An electrical slip ring sits in the centre of a large rotary joint. Its housing turns, and its shaft must be kept from turning with it, without being forced sideways.

- The fixed plate has a 70 mm hole on the axis for cables, and two M6 threads at x = −75, y = ±15.
- The shaft ends in a tang of 26 mm diameter with two flats 20 mm apart, facing ±x. It reaches through the plate's surface.
- The shaft's shoulder stands 5 mm above the plate.
- Drag torque: allow 5 N·m.
- The axes of shaft and joint may differ by a few tenths of a millimetre.
- The joint turns endlessly, and the place is hard to reach once assembled.
- 20 a year.

The shaft needs a hold against rotation only, so the strip rides on the tang and floats at its screws. The slot is 20.2 × 27 mm. It leaves 0.1 mm on each flat and 0.5 mm the other way. The screw holes are 12.5 mm, each round a steel sleeve 10 mm in diameter and 3.5 mm long, under a washer of 18 mm. That leaves 1.25 mm all round, more than the axes can differ. The sleeve's bore is 6.4 mm, and its wall of 1.8 mm bears the grip of the screw.

A strip screwed tight, with the play in its slot, would force the shaft sideways. Once the axes differ across the flats, the drag turns only one corner of the tang against such a slot, 8.3 mm from the axis, and 5 N·m then pushes the shaft aside with 600 N. At the sleeves, 75 mm out, the same drag pushes with 67 N, and with less than 80 N when the axes are 0.5 mm apart and a sleeve bears aslant. The strip hangs loose until the tang is in, and is held up by hand through the cable hole.

The part is a flat strip, 136 × 54 mm, laser-cut from 3.04 mm sheet. That leaves 2 mm under the shaft's shoulder. It spans the cable hole and rests on the plate beyond it, so it cannot droop into the opening, although both screws are on one side. One screw may take the whole push of 80 N, which is little for an M6. I ask for screws 12 mm long: sleeve and washer take 5.1 mm of that, and 6.9 mm hold in the plate.

I use stainless steel 304 because the tang rubs in the slot, and the sleeves in their holes, and they would wear through a coat of paint that nobody could renew. Corners have an 8 mm radius, and the strip is tumbled.

CAD program (CadQuery, mm):

```python
"""Torque arm."""

import cadquery as cq

T3 = 3.04
TORQUE_HOLES = [(-75, -15), (-75, 15)]
SLEEVE_D = 10  # a sleeve round each screw, 3.5 long, keeps the strip from being clamped
SLEEVE_PLAY = 2.5  # here the strip floats, far from the axis
TANG_D = 26
TANG_W = 20
TANG_PLAY = 0.2  # across the flats: the strip rides on the tang


def make_torque_arm():
    strip = (
        cq.Workplane("XY")
        .moveTo(-20, 0)
        .rect(136, 54)
        .extrude(T3)
        .edges("|Z")
        .fillet(8)
    )
    window = (
        cq.Workplane("XY")
        .rect(TANG_W + TANG_PLAY, TANG_D + 1)
        .extrude(T3)
        .edges("|Z")
        .fillet(2)
    )
    holes = (
        cq.Workplane("XY")
        .pushPoints(TORQUE_HOLES)
        .circle((SLEEVE_D + SLEEVE_PLAY) / 2)
        .extrude(T3)
    )
    return strip.cut(window).cut(holes)


result = make_torque_arm()
```
